- Holds the lower edge of a sheet-metal cover on a mobile robot's steel frame.
- The cover is 2 mm aluminium. Its hole for an M6 × 10 button-head screw lies 24 mm above the face that the lug stands on.
- Some covers are lowered from above, over several lugs at once, with only 0.5 mm of play at each. They must find their way without scratching or jamming.
- Nobody can reach behind the cover once it is on.
- Load: the cover's weight and shaking on rough ground.
- Rain and spray; the frame is welded and then coated.
- Needed: 280 a year.

Since no hand gets behind the cover, the thread must be in the lug itself. A 6 mm plate gives an M6 screw six turns of thread, and the 10 mm screw still reaches right through it after the 2 mm sheet. A folded tab of thin sheet would need a separate nut.

The lug is laser-cut S235, 30 mm wide and 36 mm high, then tapped and bevelled. Its foot is straight for welding to the mild-steel frame.

With 0.5 mm of play, a square top edge would catch the cover. The outer face therefore slopes back by 3 mm over the top 6 mm and leads the sheet in. The slope starts 30 mm up, above the threaded hole, so the screw still pulls the cover against a flat face. The two upper corners are rounded by 8 mm.

CAD program (build123d, mm):

```python
"""Cover lug. Stands on y = 0; the cover slides down its bevel and lies against z = 0."""

from build123d import *

LUG_W, LUG_H, LUG_T, LUG_HOLE_Z = 30, 36, 6, 24  # cover lugs
LUG_BEVEL = (3, 6)


def outline(points, radii=0, plane=Plane.XY):
    """A polygon on a plane; radii rounds its corners, all alike or one by one."""
    with BuildSketch() as shape:
        Polygon(*points, align=None)
        for point, r in zip(points, radii if isinstance(radii, list) else [radii] * len(points)):
            if r:
                fillet(shape.vertices().sort_by_distance((*point, 0))[0], r)
    return plane * shape.sketch


across, high = LUG_BEVEL
with BuildPart() as lug:
    extrude(outline([(-LUG_W / 2, 0), (LUG_W / 2, 0), (LUG_W / 2, LUG_H), (-LUG_W / 2, LUG_H)], [0, 0, 8, 8]), -LUG_T)
    extrude(outline([(LUG_H - high, 0), (LUG_H, -across), (LUG_H, 0)], plane=Plane.YZ), LUG_W, both=True, mode=Mode.SUBTRACT)
    with Locations((0, LUG_HOLE_Z)):
        Hole(6 / 2)  # M6

result = lug.part
```
